One shaft carries the quarter turn of an isolator's handle to its detent and contacts. The handle can be forced with 4.5 N m.

Distances run forward from the floor of the rear bearing, a blind bore 9.3 mm wide and 6 mm deep. Two plastic cams sit from 7.6 to 43.4 mm; either may take the full torque. Their bores are 9.3 mm wide, with two opposite ridges, 5.3 mm apart, that let a 5 mm flat turn 20° either way before it drives the cam. A detent wheel with a slot of 8.1 x 5.1 mm follows, from 43.6 to 56.3 mm. The handle's driver has a slot of 8.1 x 5.04 mm that starts at 58 mm and ends blind at 72 mm.

The driver lifts off with the enclosure's cover and is refitted blind. The cover may sit 1.6 mm nearer or further off. The shaft must not come out with it. The enclosure stands in damp workshops. 10,000 shafts are needed each year.

A flat bar turns the wheel and the driver without a key, so the shaft is bright 8 x 5 mm bar in free-cutting steel, sawn to length and zinc plated against the damp. At 4.5 N m its shear stress is about 4500 / (0.23 x 8 x 5²) = 98 MPa. Its rounded corners lie on a 9.1 mm circle, which turns freely in the 9.3 mm bearing, and in the cams until the flats meet the ridges.

It is 70 mm long. With 0.2 mm under its rear end, the front end stands at 70.2 mm, so a cover that sits 1.6 mm too near still leaves 0.2 mm in the driver's socket. Both ends are turned to a 45° point, 4.4 mm across at the tip, which finds the socket when the cover goes on blind.

A groove for a 4 mm clip is cut 6.5 mm from the rear end. The clip catches behind the rear cam's ridges and keeps the shaft in when the cover is pulled off. The groove is the thinnest section, but it lies behind both cams and carries no drive torque.

The model, in build123d:

```python
"""Shaft, along z from its rear end, which stands 0.2 mm in front of the bearing's floor."""

from build123d import *

SHAFT_W = 8
SHAFT_T = 5
SHAFT_EDGE = 0.5
SHAFT_L = 70
SHAFT_POINT = 4.4
GROOVE_D, GROOVE_W, GROOVE_Z = 4, 0.75, 6.5  # for a DIN 6799 clip


def between(x0, x1, y0, y1):
    return [(x0, y0), (x1, y0), (x1, y1), (x0, y1)]


lead = SHAFT_T - SHAFT_POINT / 2
with BuildPart() as shaft:
    with BuildSketch():
        RectangleRounded(SHAFT_W, SHAFT_T, SHAFT_EDGE)
    extrude(amount=SHAFT_L)
    with BuildSketch(Plane.XZ):
        Polygon(between(GROOVE_D / 2, SHAFT_T, GROOVE_Z, GROOVE_Z + GROOVE_W))
        Polygon((SHAFT_T, SHAFT_L - lead), (SHAFT_T, SHAFT_L), (SHAFT_POINT / 2, SHAFT_L))
        Polygon((SHAFT_POINT / 2, 0), (SHAFT_T, 0), (SHAFT_T, lead))
    revolve(mode=Mode.SUBTRACT)

result = shaft.part
```
